In each pole of a 630 A breaker, a block joins the fixed contact strip to the upper terminal bar and fastens both to the case.

Datum: the bar's front end (y = 0, rearward), its underside (z = 0, up), its middle (x = 0).

- Bar: 50 wide, brazed on top of the block. Two M5 holes for the arc runner's screws go through it at x = -18 and 18, y = 13.5.
- Contact strip: 59 x 12 x 2.5, brazed to the front at y = 0, from z = -12 up to 0.
- Six fingers press on the strip with 93 N each, over a width of 57.5.
- Case: a flat seat at y = 20. Three M6 x 35 screws come from behind at x = -20, 0 and 20, z = -19, through 14.5 mm of wall and a 1.5 mm washer.
- Faults reach 80 kA; the joint must stay tight and be renewable.
- Quantity: 12,000 a year.

The block carries current and is a nut at the same time. Copper ETP does the first well but is soft in a thread, so the thread has to be long.

The gap between strip and seat sets the depth at 20 mm. The screws reach 35 - 14.5 - 1.5 = 19 mm into it, three diameters, so that the copper thread outlasts the screw. The holes go right through and come out below the strip, with 4 mm between.

The block is 60 wide, to back the whole strip, and 35 high, which leaves 13 mm of copper under the screw holes. The braze to the bar covers 50 x 20 mm less the bar's two M5 holes, 961 mm²: 630/961 = 0.66 A/mm².

A plain cuboid needs no forming. It is sawn from flat bar, drilled and tapped, and silver plated once it is brazed to the bar.

The part in build123d (millimetres):

```python
"""Contact block. Brazed under the upper bar, and bolted to a seat on the case's rear wall.

Drawn in its place in the breaker: the brief's datum lies at x = 0, y = 184.5, z = 203.
"""

from build123d import *

def row(count, pitch, middle=0):
    return [middle + (k - (count - 1) / 2) * pitch for k in range(count)]


def about(middle, width):
    return (middle - width / 2, middle + width / 2)


BAR_T = 10
UPPER_Z = 208
CONTACT_Y = 182
TIP_T = 2.5
CONTACT_W, CONTACT_BLOCK_T, CONTACT_BLOCK_H = 60, 20, 35
CONTACT_SEAT = CONTACT_Y + TIP_T + CONTACT_BLOCK_T
CONTACT_BLOCK_Z = (UPPER_Z - BAR_T / 2 - CONTACT_BLOCK_H, UPPER_Z - BAR_T / 2)
CONTACT_THREAD, CONTACT_SCREWS = 6, [(x, 184) for x in row(3, 20)]  # three diameters of thread, so that the copper outlasts the screw
CUT = Mode.SUBTRACT
AXES = {"x": (1, 0, 0), "y": (0, 1, 0), "z": (0, 0, 1)}


def plane(axis, at):
    """The sketch plane across an axis; its coordinates are (y, z), (x, z) or (x, y)."""
    return {"x": Plane.YZ.offset(at), "y": Plane.XZ.offset(-at), "z": Plane.XY.offset(at)}[axis]


def boxes(*spans, radius=0):
    """Rectangles, each from its two spans."""
    with BuildSketch() as sketch:
        for u, v in spans:
            with Locations((sum(u) / 2, sum(v) / 2)):
                if radius:
                    RectangleRounded(abs(u[1] - u[0]), abs(v[1] - v[0]), radius)
                else:
                    Rectangle(abs(u[1] - u[0]), abs(v[1] - v[0]))
    return sketch.sketch


def circles(diameter, *centres):
    with BuildSketch() as sketch:
        with Locations(*(centres or [(0, 0)])):
            Circle(diameter / 2)
    return sketch.sketch


def pad(axis, start, end, sketch, draft=0, mode=Mode.ADD, blend=0):
    """Extrudes a sketch along an axis from start to end. On a moulding it narrows by the draft (widens, if that is negative), and the blend rounds its far end."""
    base, way = plane(axis, start), Vector(AXES[axis]) * (1 if end > start else -1)
    prisms = extrude(sketch.moved(base.location).faces(), amount=abs(end - start), dir=way, mode=Mode.PRIVATE if draft else mode)
    if draft:
        neutral, depth = Plane(base.origin, z_dir=way), Axis(base.origin, way)
        tapers = [prism.draft(prism.faces().filter_by(base, reverse=True), neutral, draft) for prism in prisms.solids()]
        add([taper.fillet(blend, taper.faces().sort_by(depth)[-1].edges()) if blend else taper for taper in tapers], mode=mode)


def pocket(axis, start, end, sketch, draft=0, blend=0):
    pad(axis, start, end, sketch, draft, CUT, blend)


with BuildPart() as block:
    pad("y", CONTACT_Y + TIP_T, CONTACT_SEAT, boxes((about(0, CONTACT_W), CONTACT_BLOCK_Z)))
    pocket("y", CONTACT_Y + TIP_T, CONTACT_SEAT, circles(CONTACT_THREAD, *CONTACT_SCREWS))

result = block.part
```
